- Soil-cutting disc for an ATV harrow: it cuts stalks, lifts a slice and throws it to one side. It rolls at 8° to the direction of travel, up to 8 km/h.
- Axle: 25 mm square bar with 0.5 mm corners. The disc must turn with it.
- Clamping: steel tubes, 42 mm outside, press on its faces round the axle. On the end discs a plate or ring replaces the tube on one face or both.
- Depth: at least 75 mm. Bearing brackets hang 65 mm below the axle's centre and must stay out of the soil.
- Room: the nearest tyre comes within 210 mm of the axle's centre. The next disc is 190 mm along.
- Load: in the worst case one disc catches the whole 1,500 N pull.
- Stones, roots, abrasive wet soil.
- Ten per harrow, 10,000 a year.

At 358 mm across, the disc leaves 179 − 75 − 65 = 39 mm between brackets and soil, and about 30 mm to the tyre.

Ten thousand a year justify press tools. A 3 mm C45 blank is punched with its notches and hole, dished, hardened to about 44 HRC for wear, then ground. The dish is 38 mm deep, which lifts the slice and throws it aside. A flat centre 60 mm across gives the tubes a true seat, and stays unpainted so that the clamp doesn't loosen.

The 26 mm square hole slips over the axle. Its 1.5 mm corner radii still clear the bar and avoid sharp corners that could crack in hardening.

Nine notches, 31 mm deep, trap stalks so that the rim cuts them instead of riding over. The bevel is on the convex side and stops at a 0.5 mm land, because a feather edge would chip on stones.

The part in CadQuery (millimetres):

```python
"""Disc."""

from math import radians, sqrt, tan
import cadquery as cq

DISC_D = 358
DISC_T = 3
DISH_R = 315
DISC_FLAT = 30  # radius of the flat seat for the spacers
NOTCHES, NOTCH_D, NOTCH_DEPTH, BEVEL, EDGE_LAND = 9, 78, 31, 46, 0.5
SQUARE_HOLE = 26
SQUARE_R = 1.5
NOTCH_RING = DISC_D / 2 - NOTCH_DEPTH + NOTCH_D / 2
EDGE_Z = DISH_R - sqrt((DISH_R - DISC_T) ** 2 - (DISC_D / 2 - DISC_FLAT) ** 2) - EDGE_LAND


def turned(*profile):
    """A profile of (radius, z) about the z axis."""
    return cq.Workplane("XZ").polyline(profile).close().revolve(360, (0, 0, 0), (0, 1, 0))


def dish(d, t, hole, corner):
    """A bowl that opens to +z, with a flat middle and a square hole for the gang axle."""

    def on_arc(radius, x):
        return x, DISH_R - sqrt(radius**2 - (x - DISC_FLAT) ** 2)

    rim = d / 2
    middle = (DISC_FLAT + rim) / 2
    bowl = (
        cq.Workplane("XZ")
        .lineTo(DISC_FLAT, 0)
        .threePointArc(on_arc(DISH_R, middle), on_arc(DISH_R, rim))
        .lineTo(*on_arc(DISH_R - t, rim))
        .threePointArc(on_arc(DISH_R - t, middle), (DISC_FLAT, t))
        .lineTo(0, t)
        .close()
        .revolve(360, (0, 0, 0), (0, 1, 0))
    )
    square = cq.Workplane("XY").rect(hole, hole).extrude(t).edges("|Z").fillet(corner)
    return bowl.cut(square)


r, slope = DISC_D / 2, tan(radians(BEVEL))
notches = (
    cq.Workplane("XY")
    .polarArray(NOTCH_RING, 180 / NOTCHES, 360, NOTCHES)
    .circle(NOTCH_D / 2)
    .extrude(DISC_D / 2)
)
disc = (
    dish(DISC_D, DISC_T, SQUARE_HOLE, SQUARE_R)
    .cut(notches)
    .cut(turned((r + 5, EDGE_Z + 5 * slope), (r + 5, 0), (r - EDGE_Z / slope, 0)))
)

result = disc
```
